- Over a robot's elbow a 6 mm steel plate sticks out sideways from an 8 mm steel upright, and carries a swinging hose arm. This piece stiffens the corner between them, on the underside.
- The two meet at a right angle and are joined by a fillet weld along the inner corner, which must stay whole.
- The hose arm and its spring unit weigh about 20 kg and hang 220 mm out from the upright. Allow three times that weight for hard stops.
- The spring unit's housing hangs under the plate, from 150 mm out.
- The upright offers at least 140 mm below the plate.
- Hosed down between hires; one on each robot, 400 a year.

Without help, 600 N at 220 mm would bend plate and upright across their thickness, and work the corner weld open. A web on edge takes the same 130 N m at about 7 MPa, since at the upright, below its cut corner, it is 120 deep and 8 thick.

It runs 146 out along the plate, as far as the spring unit allows with 4 mm to spare, and 130 down the upright. The inner corner is cut off by 10 × 10, so that the fillet weld passes behind it unbroken.

The outer ends are 24 high and not sharp: a knife edge would burn away in welding, and leave a notch where the load enters.

S235 welds readily to its neighbours. The piece is laser-cut from the same 8 mm plate as the upright, and is coated with them.

The part in CadQuery (millimetres):

```python
"""Guard gusset, drawn lying flat. The origin is the inner corner: -x runs out along the plate's underside, -y down the upright, and z through the thickness."""

import cadquery as cq

FOOT_T = 8
GUSSET = (146, 130)

# normal to the sloping edge, pointing at the inner corner
slope = cq.Vector(GUSSET[1] - 24, GUSSET[0] - 24, 0)

result = (
    cq.Workplane("XY")
    .polyline([(-10, 0), (-GUSSET[0], 0), (-GUSSET[0], -24), (-24, -GUSSET[1]), (0, -GUSSET[1]), (0, -10)])
    .close()
    .extrude(FOOT_T)
    # both ends of the sloping edge
    .edges("|Z")
    .edges(cq.selectors.DirectionMinMaxSelector(slope, False))
    .fillet(6)
)
```
